Behind the sliding window of a biosafety cabinet, a frame between side walls 1,232 mm apart seats two gasketed covers, through which filters and blower come out; it must hold 500 Pa and resist decontamination gas. Measured up the 10° slope from the filter shelf's top face and sideways from the middle, the roof's underside meets it at 626 mm, and a partition between dirty and clean air has its floor at 262 mm, running left from a wall 200 mm to the right. The exhaust filter's cradle, above that floor, reaches from 491 mm left to 175 mm right; the blower's plenum is 1,168 mm wide and rises to 237.5 mm as it is drawn out, with the blower on it from 232 to 579 mm right. Each gasket is 21 mm wide, and M4 studs, welded to the frame along the gasket's middle, hold the covers. The frame reaches from the sash channel, 73 mm below the shelf's top face, to 691 mm above that face. We build 400 cabinets a year.

Both covers seal on this face, so it is one flat piece: 1.5 mm 304, laser cut with no bends, welded into the liner and passivated. Strips welded together would leave steps under the gaskets.

There are two openings. The left one is 772 mm wide and passes the exhaust filter's cradle with 3 mm to spare at its right. The other is L-shaped: 1,188 mm wide and 239 high for the plenum, with a 371 mm wide arm up to the roof for the blower. Plenum and blower can therefore come out in one piece.

Between the openings runs a 45 mm web, centred on the partition. It gives each gasket about 22 mm of land on its own side, so dirty and clean air are sealed separately. The lands at the side walls are 22 mm too, and no hole pierces any of them.

The L-shaped opening starts level with the shelf's top face, so the supply filter slides out without being lifted over a sill.

CAD program (OpenSCAD, mm):

```openscad
// Front frame. x runs from the middle and z up the slope; the filter shelf's top face is at z = 888 (SHELF_S).

$fn = 96;

HEIGHT = 1561;
INSIDE = 1232;
SLOPE = 10;
T = 1.5;  // 16 gauge stainless
SKIN = 1.2;  // 18 gauge coated steel
WALL = INSIDE / 2;
TOP = HEIGHT - SKIN;
ROOF = 1490;
HEADER_S = 815;
SHELF_S = 888;
BOX_X = 200;  // wall of the exhaust box
BOX_S = 1150;  // floor of the exhaust box
FRAME_N = 11;
RIM = 22;
SIN = sin(SLOPE);
COS = cos(SLOPE);

// A rounded rectangle between two limits each way.
module window(u, v, radius = 3) {
    translate([min(u) + radius, min(v) + radius])
        offset(r = radius)
            square([max(u) - min(u) - 2 * radius, max(v) - min(v) - 2 * radius]);
}

x = WALL - RIM;
roof = (ROOF - T + (FRAME_N + T) * SIN) / COS;

translate([0, FRAME_N + T, 0])
    rotate([90, 0, 0])
        linear_extrude(height = T)
            difference() {
                window([-WALL, WALL], [HEADER_S, (TOP - 5) / COS], 1);
                window([-x, BOX_X - RIM], [BOX_S + RIM, roof]);
                window([-x, x], [SHELF_S, BOX_S - RIM - 1]);
                window([BOX_X + RIM + 1, x], [SHELF_S, roof]);
            }
```
